- Locks the rotating head of an engine stand. The user pulls it out with one hand, often greasy, and drops it back in.
- It goes in from above, close to upright, through aligned 13 mm holes in both walls of a fixed sleeve (70 mm outside, 60 inside) and of a shaft within it (59 outside, 50 inside).
- Datum: the sleeve's top. Below the sleeve there is at least 100 mm of free space; on top, the sleeve runs on for 75 mm to the rear.
- It must hold 220 N·m of torque on the shaft, stay in by itself and not fall through.
- Damp rooms; handled bare, so no paint that chips. 4,000 a year.

A single bent rod does it. In 13 mm holes I use 12 mm S355: 220 N·m across the 59.5 mm between the shear planes is 3.7 kN on each, or 33 MPa over 113 mm².

The shank reaches 76 mm below the sleeve's top. That takes it through all four walls with 6 mm to spare, so both sides share the torque. A 1 mm chamfer on the tip helps it find the holes.

The top is bent round into an eye with a 24 mm opening, enough for a finger. The bend's centreline radius is 18 mm, one and a half times the rod, which the rod takes cold. The eye's tail comes back down to rest on the sleeve and is the stop. The pin's own weight keeps it in, so there is no spring or catch. Zinc plating protects it and stands up to sliding.

The model, in CadQuery:

```python
"""Locking pin. The tail of the eye rests on z = 0; the shank points down."""

import math

import cadquery as cq

EDGE = 0.5
PIN_D, PIN_L, EYE_R, EYE_TAIL = 12, 100, 18, 4

top = PIN_D / 2 + EYE_R
eye_mid = EYE_R * math.sqrt(0.5)

path = (
    cq.Workplane("YZ")
    .moveTo(0, top - PIN_L)
    .lineTo(0, top)
    .threePointArc((EYE_R + eye_mid, top + eye_mid), (EYE_R, PIN_D / 2))
    .lineTo(EYE_R - EYE_TAIL, PIN_D / 2)
)

pin = (
    cq.Workplane("XY", origin=(0, 0, top - PIN_L))
    .circle(PIN_D / 2)
    .sweep(path)
    .faces("%PLANE")
    .edges()
    .chamfer(2 * EDGE)
)

result = pin
```
